- Two of these support the front edge of a laptop on a sloping cooling pad and stop it from sliding.
- The slope reaches 13°. Up to 100 N may press on one of them when someone leans on a corner.
- It sits on a plastic deck 2.5 mm thick, inside a round-ended kerb 77.3 × 11.3 mm and 1 mm high.
- Three ∅4 mm holes pass through the deck on the kerb's long centreline, at 28 mm pitch, the middle one at the centre. There is at least 8 mm of room below the deck.
- The laptop must stay clear of the kerb and of a steel sheet whose top is 0.6 mm above the deck: at least 2 mm above both.
- It has to go in by hand and stay in when the laptop is dragged off.
- 120,000 a year.

Grip on a 13° slope calls for rubber, so the rest is compression-moulded in silicone. It is 77 × 11 mm, which leaves 0.15 mm all round inside the kerb. The kerb takes the sideways push, and the stems only have to hold the rest down.

At 4 mm high it stands 3 mm above the kerb and 3.4 mm above the steel. The top edge is rounded at 2 mm. That leaves about 500 mm² flat, so 100 N gives only 0.2 MPa under a laptop that covers the whole rest.

Three ∅4 stems fill the holes and are as long as the deck is thick. Each ends in a barb that tapers from 2.6 to 5.2 mm across over 3 mm. The thin end finds the hole, and the 0.6 mm shoulder catches underneath. Barbs this small also strip out of the mould without a slide.

The model, in CadQuery:

```python
"""Laptop rest."""

import cadquery as cq

WALL = 2.5
REST_L = 77
REST_W = 11
REST_H = 4
STEM_D, STEM_PITCH = 4, 28

rest = (
    cq.Workplane("XY")
    .slot2D(REST_L, REST_W)
    .extrude(REST_H)
    .faces(">Z")
    .edges()
    .fillet(2)
)

# barbed stems
stem = (
    cq.Workplane("XZ")
    .polyline(
        [
            (0, 0),
            (STEM_D / 2, 0),
            (STEM_D / 2, -WALL),
            (STEM_D / 2 + 0.6, -WALL),
            (STEM_D / 2 - 0.7, -WALL - 3),
            (0, -WALL - 3),
        ]
    )
    .close()
    .revolve(360, (0, 0, 0), (0, 1, 0))
)
for x in (-STEM_PITCH, 0, STEM_PITCH):
    rest = rest.union(stem.translate((x, 0, 0)))

result = rest
```
